Under the lift-off deck of a load carrier hangs a thin steel skirt, 34 mm high and about 1.1 kg a side, which must stay on the chassis and keep its shape when crates knock it; this part carries one side, 400 a year in all. From the chassis centre, the skirt's inner face is 225 mm to the side and 365 mm to the ends, with corners cut at 35 degrees from 284.5 mm. M8 pillars, 45 mm high on the top plate, stand at x 105, y ±270 and at x 162, y 60. A column 152 mm wide stands at the front centre, scanners 40 mm high stand below near the corners, a gutter pours out at x 190 between y −214 and −158, and the deck's underside is 66 mm up.

The skirt needs support along its length but the pillars stand well inside it, so the ledge is a flat plate whose outer edge follows the skirt's inner face. Welded there, it holds the strip to its outline.

Along the side it is 45 mm wide. It broadens at both ends to reach the outer pillars, and an ear reaches in to the middle one. At the front it ends 90 mm from the centre line, clear of the column. At the rear there is no column and the skirt runs on to the centre line. A ledge that ends at 90 mm here too leaves the skirt's last 90 mm free: a strip 34 mm high and 4 mm thick, which bends for good at about 240 N on its tip, and a crate's knock can exceed that. So the ledge's rear end runs on to 3 mm from the centre line, as a band 25 mm wide along the skirt, which bears about 1.7 kN at its tip. Beside the gutter it steps back to x 200, which leaves 10 mm for spills to fall through.

The plate is 6 mm S235. It lies on the pillars, 5 mm above the scanners, and leaves room for the M8 heads under the deck. Laser cutting gives this outline at no extra step. The 10 mm holes let the skirt be set to an even gap, and the flat piece turned over serves the other side.

The part in build123d (millimetres):

```python
"""Skirt ledge. It keeps the skirt's shape, and reaches in to three pillars; it stands back from the gutter's end.

x and y run from the chassis centre, with the front at -y; z = 0 is the middle of the plate, 48 mm above the top plate."""

import functools
import math
from build123d import *

HALF_W, HALF_L = 236, 376  # half width and half length of the body, from which the skirt is set in
CUT_ANGLE = 35  # the corners are cut off at this angle to the sides
BODY_PLAN = (HALF_W, HALF_L, 88, 56)  # half width, half length, length of the corner cut, radius at its two ends
SKIRT_IN = 7
SKIRT_T = 4
LEDGE_T = 6
LEDGE_X = 180
LEDGE_END = 90
REAR_END, REAR_BAND = 3, 25  # at the rear, where no column stands, a band of this width runs on along the skirt
LEDGE_Y = 252
LEDGE_SCREWS = [(105, -270), (162, 60), (105, 270)]
GUTTER_SIZE = (380, 56, 30)
GUTTER_Y = -186


def rounded(points):
    """A polygon; a third number at a corner is its radius."""
    with BuildSketch() as shape:
        Polygon(*[p[:2] for p in points], align=None)
        for x, y, r in [p for p in points if len(p) == 3]:
            fillet(shape.vertices().sort_by_distance((x, y, 0))[0], r)
    return shape.sketch if shape.sketch.faces()[0].normal_at().Z > 0 else rounded(points[::-1])


def both_ways(quarter):
    """The corners of an outline that is symmetric in x and y, from those of its first quarter."""
    half = [*quarter, *[(-p[0], *p[1:]) for p in quarter[::-1]]]
    return [*half, *[(-p[0], -p[1], *p[2:]) for p in half]]


@functools.cache
def plan(inset, outline=BODY_PLAN):
    w, length, cut, r = outline
    a = math.radians(CUT_ANGLE)
    w, length, cut, r = w - inset, length - inset, cut - inset * (1 - math.tan(a / 2)), r - inset
    return rounded(both_ways([(w, length - cut, r), (w - cut * math.tan(a), length, r)]))


LEDGE_HOLE = 10

spout_x, spout = GUTTER_SIZE[0] / 2 + 10, GUTTER_SIZE[1] / 2 + 6
ear_x, ear_y, ear = *LEDGE_SCREWS[1], 16
band_y = HALF_L - SKIRT_IN - SKIRT_T - REAR_BAND
with BuildPart() as ledge:
    with BuildSketch():
        add(plan(SKIRT_IN + SKIRT_T))
        add(rounded([(LEDGE_END, -HALF_L), (LEDGE_END, -LEDGE_Y, 10), (spout_x, -LEDGE_Y, 10), (spout_x, GUTTER_Y + spout, 6), (LEDGE_X, GUTTER_Y + spout, 6),
                     (LEDGE_X, ear_y - ear, 10), (ear_x - ear, ear_y - ear, 10), (ear_x - ear, ear_y + ear, 10), (LEDGE_X, ear_y + ear, 10),
                     (LEDGE_X, LEDGE_Y, 10), (LEDGE_END, LEDGE_Y, 10), (LEDGE_END, band_y, 10), (REAR_END, band_y, 10), (REAR_END, HALF_L),
                     (HALF_W, HALF_L), (HALF_W, -HALF_L)]), mode=Mode.INTERSECT)
        with Locations(*LEDGE_SCREWS):
            Circle(LEDGE_HOLE / 2, mode=Mode.SUBTRACT)
    extrude(amount=LEDGE_T / 2, both=True)

result = ledge.part
```
